One wafer pod stands on this tray while the robot drives. The pod's centre is the datum, x away from the robot's column. The base is 283 mm along x by 292.

- Four steel pins with 8 mm pegs carry the base, at x ±148, y ±92. They drain its charge, so they need bare metal.
- Two plastic guides, 110 x 16 mm, lie along x at y ±154.5, each with two M4 screws 60 apart.
- Below are four rubber mounts with M6 threads, at x −115 and 51, y −119 and 115.
- A presence sensor sits at (125, −40), and beam sensors at (174, −132) and (174, 154). Their wires go down.
- An earth lead ends underneath.
- A 2 mm trim strip, 26 high, wraps the two outer sides. Its outside is at x 191 and y −174, with a 60 mm corner.

The column stands at x −197, a wall at y 176. Load 100 N; 300 a year.

A flat plate can hold the pins, guides and sensors in one set of holes, so their places don't depend on assembly. I use 10 mm aluminium, laser-cut, then tapped, and reamed for the pins. 100 N would allow far thinner plate. The thickness is for the fixings: the pegs get a long seat, the mounts' screws are sunk flush, and the trim's six M3 screws go into the edge.

The plate measures 359 x 342 mm. It stays 27 mm from the column and 6 mm from the wall, so it can move on its rubber mounts. The outer corner has a 58 mm radius to back the trim.

It is powder coated white. The pin holes and a pad round the earth lead's M4 thread are masked, because paint there would cut the pod off from earth. Three 7 mm holes let the sensor wires down close to their sensors.

The part in FreeCAD (millimetres):

```python
"""Low tray, drawn where it sits in the robot.

The origin is the robot's centre at floor level, so the pod's centre is at x 319, y -106, and the plate's top at z 392.
"""

import math
import FreeCAD as App
import Part
from FreeCAD import Vector

PITCH = {2: 0.4, 2.5: 0.45, 3: 0.5, 4: 0.7, 5: 0.8, 6: 1, 8: 1.25, 10: 1.5, 12: 1.75}
CLEAR = {2: 2.4, 2.5: 2.9, 3: 3.4, 4: 4.5, 5: 5.5, 6: 6.6, 8: 9, 10: 11}
SINK = 2.24  # countersunk head, times the thread
LENGTH = 1020
CORNER = 60
WIDTH = 560  # passes a 650 aisle
END, SIDE = LENGTH / 2, WIDTH / 2
SHELF_T = 10
LOW_SHELF_Z = 352
MOUNT_H = 20
MOUNT_INSET = 55
TRAY_SIDE = 277
LOW_TRAY_X = 149
LOW_TRAY_BACK = 64
RIM_SHEET = 2
LOW_TRAY_SCREW_X = (203, 308, 358, 441)
LOW_NEST_AT = (319, -106)
CARRIER, NEST_PLAY = (283, 292), 0.5  # each nest takes the flat base of a 200 mm SMIF pod, SEMI E19.4, with so much play all round
PIN_D = 12
PIN_PEG = 8
PIN_Y = 92
PIN_AT = [(a * ((CARRIER[0] + PIN_D) / 2 + NEST_PLAY), b * PIN_Y) for a in (-1, 1) for b in (-1, 1)]
GUIDE_W = 16
GUIDE_PITCH = 60
GUIDE_SIDE = (CARRIER[1] + GUIDE_W) / 2 + NEST_PLAY
PRESENCE_AT, BEAM_INSET, WIRE_HOLE = (125, -40), (17, 42), 7
TRAY_LUG_AT = (-20, 36)  # the earth point, on a masked pad under each tray
DOWN = Vector(0, 0, -1)
X = Vector(1, 0, 0)
Y = Vector(0, 1, 0)
BOTH = (-1, 1)


def holes(places, d, depth, way=DOWN):
    return [Part.makeCylinder(d / 2, depth, p, way) for p in places]


def tapped(places, m, grip, way):
    """Holes for a screw that goes in by grip, with room for the tap."""
    return holes(places, m, math.ceil(2 * (grip + 3.2 * PITCH[m])) / 2, way)


def sunk(places, m, depth):
    """Clearance holes for countersunk screws."""
    head = SINK * m / 2
    return holes(places, CLEAR[m], depth) + [Part.makeCone(head, 0, head, p, DOWN) for p in places]


def span(size, about=0):
    return about - size / 2, about + size / 2


LOW_SHELF_TOP = LOW_SHELF_Z + SHELF_T
LOW_TRAY_TOP = LOW_SHELF_TOP + MOUNT_H + SHELF_T
LOW_MOUNTS = [Vector(x, y, 0) for x in (LOW_TRAY_X + MOUNT_INSET, END - 2 * MOUNT_INSET - 30) for y in (MOUNT_INSET - SIDE, LOW_TRAY_BACK - MOUNT_INSET)]
LOW_BEAMS = [Vector(END - BEAM_INSET[0], BEAM_INSET[1] - SIDE, 0), Vector(END - BEAM_INSET[0], LOW_TRAY_BACK - 16, 0)]
GUIDES = [Vector(0, s * GUIDE_SIDE, 0) for s in BOTH]


def at_height(places, z):
    return [Vector(p.x, p.y, z) for p in places]


def nest_wires(nest, beams):
    """Where the wires of a nest's sensors go down."""
    near, far = beams
    return [Vector(nest[0] + PRESENCE_AT[0] - 32, nest[1] + PRESENCE_AT[1], 0), near + Vector(-22, 13, 0), far + Vector(-22, -13, 0)]


def guide_screws():
    return [Vector(s * GUIDE_PITCH / 2, 0, 0) for s in BOTH]


def drill_nest(top, nest, mounts, beams):
    """The holes of a tray: rubber mounts, locating pins, guides, earth lug and sensors."""
    centre = Vector(nest[0], nest[1], top)
    return [
        *sunk(at_height(mounts, top), 6, SHELF_T),
        *holes([centre + Vector(x, y, 0) for x, y in PIN_AT], PIN_PEG, SHELF_T),
        *holes([centre + Vector(*TRAY_LUG_AT, 0)] + [centre + g + p for g in GUIDES for p in guide_screws()], 4, SHELF_T),
        *holes([centre + Vector(*PRESENCE_AT, 0), *at_height(beams, top)], 3, SHELF_T),
        *holes(at_height(nest_wires(nest, beams), top), WIRE_HOLE, SHELF_T),
    ]


def upright_edges(shape, *corners):
    """The upright edges at these corners of a plate."""
    z = shape.BoundBox.Center.z
    return [e for e in shape.Edges if any(e.CenterOfMass.distanceToPoint(Vector(x, y, z)) < 0.01 for x, y in corners)]


end, side = END - RIM_SHEET, SIDE - RIM_SHEET
tray = Part.makeBox(end - LOW_TRAY_X, LOW_TRAY_BACK + side, SHELF_T, Vector(LOW_TRAY_X, -side, LOW_TRAY_TOP - SHELF_T))
tray = tray.makeFillet(CORNER - RIM_SHEET, upright_edges(tray, (end, -side)))
tray = tray.makeFillet(3, upright_edges(tray, (end, LOW_TRAY_BACK), (LOW_TRAY_X, LOW_TRAY_BACK)))
tray = tray.cut(drill_nest(LOW_TRAY_TOP, LOW_NEST_AT, LOW_MOUNTS, LOW_BEAMS))

screw_z = LOW_TRAY_TOP - SHELF_T / 2
front_screws = [Vector(x, -side, screw_z) for x in LOW_TRAY_SCREW_X]
end_screws = [Vector(end, y, screw_z) for y in span(TRAY_SIDE / 2, LOW_NEST_AT[1])]
tray = tray.cut(tapped(front_screws, 3, 6, Y) + tapped(end_screws, 3, 6, -X))

result = tray
Part.show(result)
```
